Needed: the part that joins a field robot's wheel to its driven axle, 80 a year.

Take the axle's shoulder, 35 mm across, as datum and measure outward. The seat beyond it is 24.98 mm in diameter and 29.5 mm long. It carries a key 8 × 7 × 25, sunk 4 mm, with its middle at 15 mm. A cap 34 mm across, under an M10 bolt, clamps the hub to the shoulder with 30 kN and must not touch the axle's end.

The wheel's two rim sheets, together 5 mm thick, begin at 10 mm. They have a 50.4 mm centre hole and four 13 mm holes on a 90 mm circle, for M12 studs. Heads of the rim's own bolts leave a space 130 mm across.

One wheel may have to take 216 N m. It also carries 527 N, and as much again sideways at the tyre's tread, 193 mm from the axis. Mud, water and crop chemicals reach it.

The key decides the alloy. Without help from friction, 216 N m at a 12.5 mm radius is 17.3 kN. The key's straight part bears on 17 × 3 = 51 mm², which gives 339 MPa. That would crush 6061, which yields near 275 MPa; 7075-T6 yields near 500.

The hub is turned from bar. Bore and wheel seat are cut in one chucking so that the wheel runs true, and the keyway is broached afterwards. Bare 7075 pits in wet mud and crop chemicals, so the hub is then anodised black. The bore has only 0.02 mm of play on its seat, so its 25 mm is the size after anodising.

A flange 116 mm across and 10 mm thick puts the rim where it belongs and leaves 7 mm of metal outside the stud threads. It stays inside the ring of rim bolts. Four M12 threads take the studs.

A 50 mm boss centres the rim and gives the bore its length. At 30 mm overall, the hub stands 0.5 mm past the axle's end, so the cap presses on the hub alone.

The part in FreeCAD (millimetres):

```python
"""Wheel hub."""

import FreeCAD as App
import Part
from FreeCAD import Vector

STUD_CIRCLE = 90
SEAT_D = 25
HUB_D, HUB_FLANGE, HUB_BOSS, HUB_W = 116, 10, 50, 30
KEY_W = 8
KEY_TOP = 15.8
HUB = [(HUB_D, 0), (HUB_D, HUB_FLANGE), (HUB_BOSS, HUB_FLANGE), (HUB_BOSS, HUB_W)]


def block(x0, x1, y0, y1, z0, z1):
    return Part.makeBox(x1 - x0, y1 - y0, z1 - z0, Vector(x0, y0, z0))


def through(d, z0, z1):
    """A plain round, as (diameter, z) corners."""
    return [(d, z0), (d, z1)]


def half_section(outside, inside):
    """The section of a round piece, from the (diameter, z) corners of its outside and its bore."""
    points = [Vector(d / 2, 0, z) for d, z in outside + inside[::-1]]
    return Part.Face(Part.makePolygon(points + points[:1]))


def lead_in(profile, size, way=-1):
    """The profile with a chamfer at both ends: way is -1 on an outside, 1 in a bore."""
    (d0, z0), (d1, z1) = profile[0], profile[-1]
    return [(d0 + 2 * way * size, z0), (d0, z0 + size), *profile[1:-1], (d1, z1 - size), (d1 + 2 * way * size, z1)]


section = half_section(lead_in(HUB, 1), lead_in(through(SEAT_D, 0, HUB_W), 0.5, 1))
hub = section.revolve(Vector(0, 0, 0), Vector(0, 0, 1), 360)
hub = hub.cut(block(0, KEY_TOP, -KEY_W / 2, KEY_W / 2, 0, HUB_W))
for i in range(4):
    centre = App.Rotation(Vector(0, 0, 1), i * 90).multVec(Vector(STUD_CIRCLE / 2, 0, 0))
    hub = hub.cut(Part.makeCylinder(12 / 2, HUB_W, centre))

result = hub
Part.show(result)
```
